Needed: the propeller that draws water up through the cleaner's filter and blows it out on top, about 12 m³/h at 2,600 rpm. The motor leaves it 0.1 N m.

Heights are from the tip of the motor shaft, up positive. The shaft is 8 mm with a flat that leaves 7 mm over the last 14 mm, and an M4 thread in its tip. It turns anticlockwise seen from above. The shaft seals' housing ends at −16.5. A round duct of 72 mm bore starts at −12 and runs up to +25.5; water enters it from below, round its whole edge, between fixed guard fins whose tops are at −12.3 and which start 26 mm from the axis.

Fine sand passes the filter. The water is chlorinated, up to 35 °C. One per machine, 20,000 a year.

At 70 mm diameter the blades clear the duct by 1 mm. With a 14 mm hub the open ring is π (35² − 7²) = 3,695 mm². A pitch of 34 mm at 2,600 rpm gives 1.47 m/s, or 19.6 m³/h without slip, so 12 m³/h leaves 39% for slip and filter resistance.

Three blades, each 60° wide, leave 60° gaps. They don't overlap, so the mould opens straight along the axis. They start about 6 mm inside the duct, where the inflow has turned upward. Measured along the axis, blades are 3 mm thick at the root and half that at the tip, and thin towards both edges. At the hub they stand at 38°, so square to its faces the root is 2.3 mm thick.

Glass-filled polypropylene keeps its shape and takes up almost no water. The hub's socket has a flat that takes the torque, and the shaft's tip bears on its floor. An M4 screw holds it; with this direction of turning, the water's drag tends to tighten a right-hand thread.

The model, in CadQuery:

```python
"""Propeller."""

import math
import cadquery as cq

DRAFT = 1
FINE_DRAFT = 0.6
PUMP_SEAL = (8, 16, 5)
TAP_CLEAR = 4.3
PUMP_Z = 162
PUMP_SHAFT = 31
PROPELLER_D, PROPELLER_Z, PROPELLER_PITCH, BLADES, BLADE_SPAN, BLADE_THICK, BLADE_Z = 70, 179, 34, 3, 60, 3, 8.5  # 0.09 N m and 12 m3/h at 2600 rpm


def tan(degrees):
    return math.tan(math.radians(degrees))


def polar(radius, degrees):
    return radius * math.cos(math.radians(degrees)), radius * math.sin(math.radians(degrees))


def post(tip, root, d, draft=DRAFT):
    """A drafted boss or core pin along Z, d across at its tip."""
    wide = d + 2 * abs(tip - root) * tan(draft)
    low, high = (d, wide) if tip < root else (wide, d)
    return cq.Workplane(obj=cq.Solid.makeCone(low / 2, high / 2, abs(tip - root), cq.Vector(0, 0, min(tip, root))))


def turned(profile):
    """A ring or disc about Z from its (radius, z) section."""
    return cq.Workplane("XZ").polyline(profile).close().revolve(360, (0, 0, 0), (0, 1, 0))


def mouth(z, d, way, size):
    """What a lead-in takes from a bore of diameter d that opens at z, upward (1) or downward (-1)."""
    deep = z - way * (size + 0.2)
    return turned([(0, z), (d / 2 + size, z), (d / 2 - 0.2, deep), (0, deep)])


PUMP_TIP = PUMP_Z + PUMP_SHAFT
PUMP_FLAT = 7


def blade(low, high, r0, r1, extra=0, tip=1, edge=1):
    """A left-hand helical blade between those heights over its middle surface; it thins to those shares at its tip and edges."""
    sections = []
    for k in range(7):
        turn, full = (BLADE_SPAN + 2 * extra) * k / 6 - extra, edge + (1 - edge) * math.sin(math.pi * k / 6)
        corners = ((r0, low), (r1, low * tip), (r1, high * tip), (r0, high))
        points = [cq.Vector(*polar(r, -turn), BLADE_Z + PROPELLER_PITCH * turn / 360 + z * full) for r, z in corners]
        sections.append(cq.Wire.makePolygon(points, close=True))
    return cq.Solid.makeLoft(sections)


def per_blade(shape):
    """One copy of the shape for each blade, about Z."""
    return cq.Workplane("XY").polarArray(0, 0, 360, BLADES).eachpoint(lambda loc: shape.moved(loc))


def make_propeller():
    """Turns anticlockwise seen from above, which pumps upward and keeps its screw tight. Z = 0 is the hub's lower end, 14 below the shaft's tip."""
    seat = PUMP_TIP - PROPELLER_Z
    blades = per_blade(blade(-BLADE_THICK / 2, BLADE_THICK / 2, 6, PROPELLER_D / 2, tip=0.5, edge=0.4))
    hub = turned([(0, 0), (7, 0), (6.8, seat + 1), (5.5, seat + 3), (0, seat + 3)])
    # under each blade the hub is drafted the other way
    under = per_blade(post(0, seat + 1, 14.3).intersect(blade(-20, 0, 5.5, 10, 3)).val())

    grow = 2 * seat * tan(FINE_DRAFT)
    flat = (
        cq.Workplane("XY")
        .center(PUMP_FLAT - PUMP_SEAL[0] / 2 - 5, 0)
        .rect(10.12 + grow, 12 + grow)
        .extrude(seat, taper=FINE_DRAFT)
    )
    socket = post(seat, 0, PUMP_SEAL[0] + 0.12, FINE_DRAFT).intersect(flat)

    return (
        hub.union(blades)
        .union(under)
        .cut(socket)
        .cut(mouth(0, PUMP_SEAL[0] + 0.4, -1, 0.5))
        .cut(cq.Workplane("XY").circle(TAP_CLEAR / 2).extrude(seat + 4))
    )


result = make_propeller()
```
